- Purpose: ends the foam hand grip of a telescopic pole at its lower edge, so that a hand pushing down cannot roll or slide the foam along the tube.
- Tube: carbon, 30 mm outside, with a ply of glass on its surface.
- Grip: foam tube, 38 mm outside, 30 mm inside and 170 mm long, glued to the carbon tube and resting on the part's upper face.
- Room: 101 mm of tube between the grip and the next clamp collar when the pole is closed; no wider than the grip.
- Load: 200 N along the pole, if the whole push comes through the foam.
- Wet hands, grit and hosing down.
- Yearly need: 300.

A short sleeve is enough: it needs a face for the foam to stand on and enough bonded length to stay put. I turn it from 6061 tube and anodise it black. The glass ply keeps the aluminium off the carbon.

The bore is 30.2 mm, which leaves 0.1 mm of glue all round. Over a length of 46 mm the bond covers π x 30 x 46 = 4,300 mm², so 200 N makes only 0.05 MPa of shear. The length fits easily in the 101 mm above the collar.

At 34 mm outside, the sleeve supports the inner half of the foam's 4 mm wall. The foam still stands 2 mm proud, so the hand meets foam before metal. So narrow a face can't take the whole push alone: 200 N would press on it with over 1 MPa, and soft foam would bulge over the sleeve. The foam's own glue carries the push, over π x 30 x 170 = 16,000 mm² at 0.012 MPa, and the sleeve backs up its edge. Small chamfers of 0.3 to 0.4 mm take the sharpness off the edges.

CAD program (build123d, mm):

```python
"""Ferrule."""

from math import acos, sin, tan
from build123d import *

TUBE_D = (46, 42, 38, 34, 30)
FERRULE_D = 34
FERRULE_L = 46


def rounded(corners):
    """A face from corners (u, v) or (u, v, radius)."""
    points, ends = [Vector(*c[:2]) for c in corners], []
    for k, corner in enumerate(corners):
        p, r = points[k], corner[2] if len(corner) > 2 else 0
        a, b = (points[k - 1] - p).normalized(), (points[(k + 1) % len(points)] - p).normalized()
        half = acos(a.dot(b)) / 2
        ends.append((p + a * r / tan(half), p + (a + b).normalized() * (r / sin(half) - r), p + b * r / tan(half)) if r else (p,))
    arcs = [Edge.make_three_point_arc(*e) for e in ends if len(e) == 3]
    lines = [Edge.make_line(a[-1], b[0]) for a, b in zip(ends, ends[1:] + ends[:1]) if (a[-1] - b[0]).length > 1e-6]
    face = Face(Wire(arcs + lines))
    return face if face.normal_at().Z > 0 else -face


def chamfered(profile):
    """Corners (diameter, z) of a turned section; a third number is the chamfer at that corner."""
    points, out = [Vector(c[0] / 2, c[1]) for c in profile], []
    for k, corner in enumerate(profile):
        p = points[k]
        out += [p + (q - p).normalized() * corner[2] for q in (points[k - 1], points[(k + 1) % len(points)])] if len(corner) > 2 else [p]
    return [(round(p.X, 4), round(p.Y, 4)) for p in out]


def half_section(profile):
    return Plane.XZ * rounded(chamfered(profile))


FERRULE = [(TUBE_D[4] + 0.2, 0, 0.3), (FERRULE_D, 0, 0.4), (FERRULE_D, FERRULE_L, 0.3), (TUBE_D[4] + 0.2, FERRULE_L)]
profile = FERRULE

with BuildPart() as part:
    revolve(half_section(profile), Axis.Z)

result = part.part
```
